The camera column of a flameproof robot turns round this fixed spindle. Heights are from its lower end:
- 10 to 28: foot plate, bore 56 mm, sealed by a 2 mm O-ring; six M6 threads on a 72 mm circle in its underside
- 30 to 39: lip seal for 50 mm
- 40 to 52 and 92 to 104: ball bearings, bores 45 and 40 mm, to slide on
- 53 to 91: column sleeve, bore 45.1 mm; this is the flame path, at least 25 mm long with at most 0.15 mm gap
- 104 to 122: worm wheel, bore 35 mm, key 6 x 6 x 14
- 122 to 131: 2 mm washer, then a lock nut M30 x 1.5
- top: slip ring stem, 15.95 mm, 12 mm deep

A line bushing M20 x 1.5, with 14 mm of thread, closes the lower end. Three 5 mm cables run up inside. Loads: 12 N m, and 15 bar inside the column. Outdoors; 120 a year.

The diameters fall from 50 through 45, 40 and 35 to 30 mm, so every part slides on from above. The nut clamps wheel and upper inner ring against a shoulder.

At 15 bar, over the seal's 50 mm circle, the column is pushed up with 1.5 MPa x 1,963 mm² = 2.9 kN, which ends in that nut. The relief under its thread, 27.5 mm outside and 16 mm inside, sees only 7.5 MPa.

The 45 mm seat is ground to 44.985 mm and runs on through the sleeve. That makes a flame path 37 mm long between chamfers, with a gap of 0.115 mm.

Three 5 mm cables laid in a triangle need 10.8 mm, so the bore is 14 mm. At least 6 mm of metal is left under the key slot.

Stainless 304 keeps the seal's track free of rust. All seats are turned in one chucking, so they run true. An 85 mm flange takes the six screws.

The part in build123d (millimetres):

```python
"""Pan spindle. A line bushing in its foot closes the head's flameproof room."""

import functools
import math
from itertools import accumulate
from build123d import *

SLIP = 0.04
FLAME_GAP = 0.1
FLAME_PATH = 25  # IEC 60079-1, group IIC
GROOVE_W = 2.8
GROOVE_DEEP = 1.55
CLEAR = {3: 3.4, 4: 4.5, 5: 5.5, 6: 6.6, 8: 9, 10: 11, 12: 13}
FINE = 1.5  # pitch of glands, lock nuts and threaded rings
GLAND_D = 20
BUSHING_THREAD = 14
PAN_BEARING = (45, 68, 12)
TOP_BEARING = (40, 62, 12)
SLIDE = 0.015  # g5: the inner rings of both bearings slide on, so that nothing is pressed through their balls
PAN_SEAL = (50, 72, 8)
PAN_NUT = (30, 45, 7)
WORM_KEY = (6, 6, 14, 3.5)
DOWN = (Align.CENTER, Align.CENTER, Align.MAX)
FLIP = Rot(180, 0, 0)


def polar(r, angle):
    return r * math.cos(math.radians(angle)), r * math.sin(math.radians(angle))


def circle_of(count, diameter, start=0):
    return [polar(diameter / 2, start + 360 * k / count) for k in range(count)]


RING_AT = 2 + GROOVE_W / 2  # from a spigot's shoulder to its O-ring
FLAME_SPIGOT = FLAME_PATH + 6  # the flame path runs unbroken between the lead-in chamfer and the O-ring's groove


def spigot(bore, long=FLAME_SPIGOT, gap=FLAME_GAP):
    """Steps of a sealed spigot from its tip to its shoulder."""
    d, groove = bore - gap, bore - FLAME_GAP - 2 * GROOVE_DEEP
    return [(d, long - RING_AT - GROOVE_W / 2), (groove, GROOVE_W), (d, RING_AT - GROOVE_W / 2)]


def length(steps):
    return sum(step[1] for step in steps)


FOOT_PLATE = 18
SPINDLE_PILOT = 56
SPINDLE_BORE = 16
SPINDLE_Z, SPINDLE_SCREWS = 620, circle_of(6, 72)
SPINDLE = [(85, 10), *spigot(SPINDLE_PILOT, FOOT_PLATE)[::-1], (PAN_SEAL[0], 12), (PAN_BEARING[0] - SLIDE, 52), (TOP_BEARING[0] - SLIDE, 11.5), (35 - SLIP, 18),
           (27.5, 2.5), (PAN_NUT[0], 7)]  # the nut clamps wheel and upper inner ring to a shoulder
PLATE_Z = 703
PLATE_T = 6
WHEEL_BORE = 35
BRACKET_FOOT = 24
PAN_WHEEL_Z = PLATE_Z + PLATE_T + BRACKET_FOOT


def under(points, z=0):
    return [Pos(x, y, z) * FLIP for x, y in points]


def around(angles, r, z):
    return [Rot(0, 0, a) * Pos(r, 0, z) * Rot(0, 90, 0) for a in angles]


def nest(*levels):
    """Every place of each list within every place of the list before it."""
    places = [Location()]
    for level in levels:
        places = [a * b for a in places for b in (level if isinstance(level, list) else [level])]
    return places


CENTRE = [(0, 0)]


def half_section(outside, bore=None, edge=0.5, lip_edge=0):
    """Half section of a turned piece from z = 0 up. A step is (diameter, length), or (diameter, length, end diameter) for a cone.
    Outer corners get a lead-in chamfer, but for the lips of grooves; on the outside these are broken by lip_edge."""
    def line(steps, out, at_lip):
        corners = []
        for k, (step, z) in enumerate(zip(steps, accumulate([0] + [s[1] for s in steps]))):
            lips = [0 <= k + 2 * w < len(steps) and out * steps[k + w][0] < out * step[0] <= out * steps[k + 2 * w][0] + 1 for w in (-1, 1)]
            low, high = (at_lip if lip else edge for lip in lips)
            corners += [(Vector(step[0] / 2, z), low), (Vector(step[2 if len(step) > 2 else 0] / 2, z + step[1]), high)]
        return corners

    corners = line(outside, 1, lip_edge) + line(bore or [(0, length(outside))], -1, 0)[::-1]
    corners = [c for c, before in zip(corners, corners[-1:] + corners) if (c[0] - before[0]).length > 1e-6]
    points = []
    for k, (p, most) in enumerate(corners):
        a, b = p - corners[k - 1][0], corners[(k + 1) % len(corners)][0] - p
        size = min(most, round(0.6 * min(a.length, b.length), 1))
        if p.X > 0 and size > 0.2 and a.normalized().cross(b.normalized()).Z > 0.9999:
            points += [p - a.normalized() * size, p + b.normalized() * size]
        else:
            points.append(p)
    return Plane.XZ * Face(Wire.make_polygon(points))


def drill(places, d, depth):
    with Locations(*places):
        Cylinder(d / 2, depth, align=DOWN, mode=Mode.SUBTRACT)


def key_seat(key, shaft, z):
    return around([0], shaft / 2 - key[3], z)[0]


def key_slot(key, shaft, z, turns=Location()):
    with Locations(*nest(turns, key_seat(key, shaft, z))):
        add(make_key(key), mode=Mode.SUBTRACT)


def spindle_blank():
    bore = [(GLAND_D - FINE, BUSHING_THREAD + 8), (SPINDLE_BORE - 2, length(SPINDLE) - BUSHING_THREAD - 20), (SPINDLE_BORE, 12)]
    with BuildPart(mode=Mode.PRIVATE) as blank:
        revolve(half_section(SPINDLE, bore), Axis.Z)
    return blank.part


@functools.cache
def make_key(key):
    with BuildPart(mode=Mode.PRIVATE) as part:
        with BuildSketch():
            SlotOverall(key[2], key[0])
        extrude(amount=key[1])
    return part.part


with BuildPart() as spindle:
    add(spindle_blank())
    drill(under(CENTRE), GLAND_D, BUSHING_THREAD + 3)
    drill(under(SPINDLE_SCREWS), CLEAR[6], SPINDLE[0][1])
    key_slot(WORM_KEY, WHEEL_BORE, PAN_WHEEL_Z - SPINDLE_Z)

result = spindle.part
```
